Design the sliding bolt that locks a battery module in its bay. Sizes in mm: x to the right from the module's centre, heights from the latch axis, depths from the rear face of the front grille.
- The module's side lies at x 32 to 32.25; the bay wall begins at x 34, and the module may shift 0.4 away from it. Catch at least 1.5 of the wall; withdraw fully inside the side.
- Side opening: 16.2 high, 8.1 deep. Bay slot: 17 high.
- The bay edge must push the bolt in on insertion.
- A tug puts 150 N rearward on the projecting end. A support stands at x 24.5 to 26.7, 8 deep.
- Grille: window x 7.6 to 18, 11.8 high; a tab at x 16.4 to 17.2, 6 high, 6.8 deep, stops the bolt and seats a 4 mm spring, 12 long when fitted. Its right flange, at x 29.15 to 29.95, is notched for the bolt: 19.6 high to a depth of 2.6, and 16 high behind that.
- The push button in front has a socket from x 12 to 17, 11.6 high, ending 7.5 forward; a 2.2 screw enters from the left, 4.3 forward.
- V-0; 50,000 yearly.

The bolt slides on steel and plastic without grease, so I mould it in PA6 V0. The tongue ends at x 36.05, which leaves 1.65 mm behind the bay wall in the worst position. A 4.4 mm stroke brings the tip to x 31.65, inside the module's side.

Its front is square to hold, and its back is a 32 degree ramp that the bay edge pushes in. Behind a 2 mm front plate it is cored to three 1.6 mm ribs, which avoids a thick lump. At the module's side about 55 mm² remain: 150 / 55 is under 3 MPa in shear. Bending is the harder test. The load acts about 3.3 mm outside the opening's rear edge, on which the tongue leans: 150 × 3.3 = 495 N·mm, over 57 mm³, is 9 MPa. The tail, 21.9 mm further in, then presses on the grille with 495 / 21.9 = 23 N. Beside the slot, where 12.8 by 2 mm of plate remain, that makes 23 × 11.9 / 8.5 = 32 MPa, below the 40 MPa or so at which moist PA6 yields.

A 19.2 mm high plate slides behind the grille. Its slot passes over the tab, and the slot's left end is the rest stop. The spring lies in a 4.4 mm bore opposite the tab. A stem with fins 11.4 mm high runs in the window and carries the button, with a cross pilot of 1.8 mm for the screw.

CAD program (CadQuery, mm):

```python
"""Latch bolt. The front lies in z = 0, 0.2 behind the grille's rear face, and z points forward; the latch's axis lies in y = 0."""

from math import radians, tan
import cadquery as cq

WIDTH = 64.5
CORE_DRAFT = 0.5
PLAY = 0.2
WIDE_PLAY = 0.3  # where the tolerances of several pieces add up
RIB = 1.2
SHEET = 0.8
VENT_W = 3.8
VENT_H = 5.3
WEB = 1.2
VENT_X = -25.5
OPEN_COLUMNS = 7
WINDOW_X, WINDOW_H = VENT_X + OPEN_COLUMNS * (VENT_W + WEB) - VENT_W / 2, 2 * VENT_H + WEB
TONGUE_OUT, TONGUE_H, TONGUE_R, BOLT_H = 3.8, 15.6, 2.5, 19.2
STROKE, GLIDE = 4.4, 0.2
BOLT_TAIL, BOLT_SHOULDER, BOLT_T, BOLT_DEPTH, BOLT_RIB, RAMP = 10, 29.2, 2, 7.6, 1.6, 32
STEM = (4.4, 5)
STEM_X = WINDOW_X + STROKE
TAB_X = STEM_X + STEM[0]
TAB_W = 6
SPRING_D = 4
SPRING_FITTED = 12
SPRING_BORE = SPRING_D + 2 * PLAY
SPRING_SEAT = TAB_X + SHEET + SPRING_FITTED
SPRING_BACK = BOLT_T + PLAY + SPRING_BORE / 2
BORE_MOUTH = TAB_X + SHEET + STROKE + WIDE_PLAY
SOCKET_DEPTH = 6.5
CROSS_SCREW = 3.3
STEM_L = SHEET + 2 * GLIDE + SOCKET_DEPTH  # the stem bottoms in the socket, which sets the play on the grille
SMALL_PILOT = 1.8


def lean(height, angle=CORE_DRAFT):
    return height * tan(radians(angle))


def core(grow):
    """Outline of the core on one side of the middle rib, grown by the draft."""
    tail, end = BOLT_TAIL - grow, BOLT_TAIL + tip + grow
    housing_end = SPRING_SEAT + RIB - grow
    housing, rib = SPRING_BORE / 2 + RIB - grow, BOLT_RIB / 2 - grow
    wall = TONGUE_H / 2 - BOLT_RIB + grow
    return [(tail, housing), (housing_end, housing), (housing_end, rib), (end, rib), (end, wall), (tail, wall)]


tip = WIDTH / 2 + TONGUE_OUT
tongue = cq.Sketch().rect(tip - BORE_MOUTH, TONGUE_H).vertices(">X").fillet(TONGUE_R)
bolt = (
    cq.Workplane("XY", origin=((BORE_MOUTH + tip) / 2, 0, 0))
    .placeSketch(tongue)
    .extrude(-BOLT_DEPTH, taper=CORE_DRAFT)
)

# cored out to three ribs and the spring's housing
pocket = (
    cq.Workplane("XY", origin=(0, 0, -BOLT_T))
    .polyline(core(0)).close()
    .workplane(offset=-BOLT_DEPTH)
    .polyline(core(lean(BOLT_DEPTH))).close()
    .loft(ruled=True)
)
bolt = bolt.cut(pocket).cut(pocket.mirror("XZ"))

# lead-in ramp
ramp = (
    cq.Workplane("XZ")
    .polyline([(tip, -1), (tip - lean(BOLT_DEPTH, RAMP), -1 - BOLT_DEPTH), (tip, -1 - BOLT_DEPTH)])
    .close()
    .extrude(TONGUE_H, both=True)
)
bolt = bolt.cut(ramp)

# plate, with the slot for the grille's tab
plate = (
    cq.Workplane("XY", origin=((BOLT_TAIL + BOLT_SHOULDER) / 2, 0, 0))
    .rect(BOLT_SHOULDER - BOLT_TAIL, BOLT_H)
    .extrude(-BOLT_T)
    .edges("|Z")
    .fillet(0.5)
)
slot = (
    cq.Workplane("XY", origin=((TAB_X + BORE_MOUTH) / 2, 0, 0))
    .rect(BORE_MOUTH - TAB_X, TAB_W + 2 * PLAY)
    .extrude(-BOLT_T)
)
bolt = bolt.union(plate.cut(slot))

# stem for the button; its fins run in the grille's window
fin_x, fin_y, stem_y = STEM_X + BOLT_RIB, WINDOW_H / 2 - PLAY, STEM[1] / 2
stem = (
    cq.Workplane("XY")
    .polyline([
        (STEM_X, -fin_y), (fin_x, -fin_y), (fin_x, -stem_y), (TAB_X, -stem_y),
        (TAB_X, stem_y), (fin_x, stem_y), (fin_x, fin_y), (STEM_X, fin_y),
    ])
    .close()
    .extrude(STEM_L, taper=CORE_DRAFT)
)
bolt = bolt.union(stem)

for x, z, d, deep in ((SPRING_SEAT, -SPRING_BACK, SPRING_BORE, SPRING_SEAT - BORE_MOUTH),
                      (TAB_X, SHEET + 2 * GLIDE + CROSS_SCREW, SMALL_PILOT, STEM[0])):
    bolt = bolt.cut(cq.Workplane("YZ", origin=(x, 0, z)).circle(d / 2).extrude(-deep))

result = bolt
```
